A filter panel for the outside of a polypropylene debris basket in a pool robot. It serves the long walls. Origin: the middle of the window field.

- Windows: two rows of four, each 39 mm wide and 61 high, at a pitch of 45 mm across and 67 up. The field is 174 x 128 mm.
- The flat part of the wall is about 190 mm wide. On the front wall a latch barb begins 68 mm above the origin. The panel fits front and rear alike.
- It stops sand of 0.2 mm and lets water through freely.
- It is joined to the wall all round, without a loose edge, and is hosed clean often.
- 40,000 a year.

The basket's material settles the panel's: woven polypropylene melts into it, so the edge can be welded without frame or glue. Apertures of 180 microns stop 0.2 mm sand, and a finer weave would only clog sooner.

I cut one panel for all eight windows instead of eight small ones. It is 180 x 133 mm. That leaves a weld margin of 3 mm at the sides and 2.5 mm above and below. The upper edge ends at 66.5 mm, under the latch barb, so the same panel serves front and rear.

The bars between windows are 6 mm wide and give the panel more places to be welded. Corners have a radius of 3 mm, so none stands up and peels when the basket is hosed.

The cloth is 0.5 mm thick and comes on a roll, so a simple die cuts the outline in one stroke.

The part in FreeCAD (millimetres):

```python
"""Long mesh."""

import FreeCAD as App
import Part
from FreeCAD import Vector

WINDOW_Z, WINDOW_WIDE, WINDOW_PITCH = [(46, 107), (113, 174)], 39, 45
MESH_THICK = 0.5
MESH_HIGH = WINDOW_Z[1][1] - WINDOW_Z[0][0] + 5
wide = 3 * WINDOW_PITCH + WINDOW_WIDE + 6
high = MESH_HIGH

panel = Part.makeBox(wide, high, MESH_THICK, Vector(-wide / 2, -high / 2, 0))
corners = [e for e in panel.Edges if e.BoundBox.ZLength > MESH_THICK / 2]
panel = panel.makeFillet(3, corners)

result = panel
Part.show(result)
```
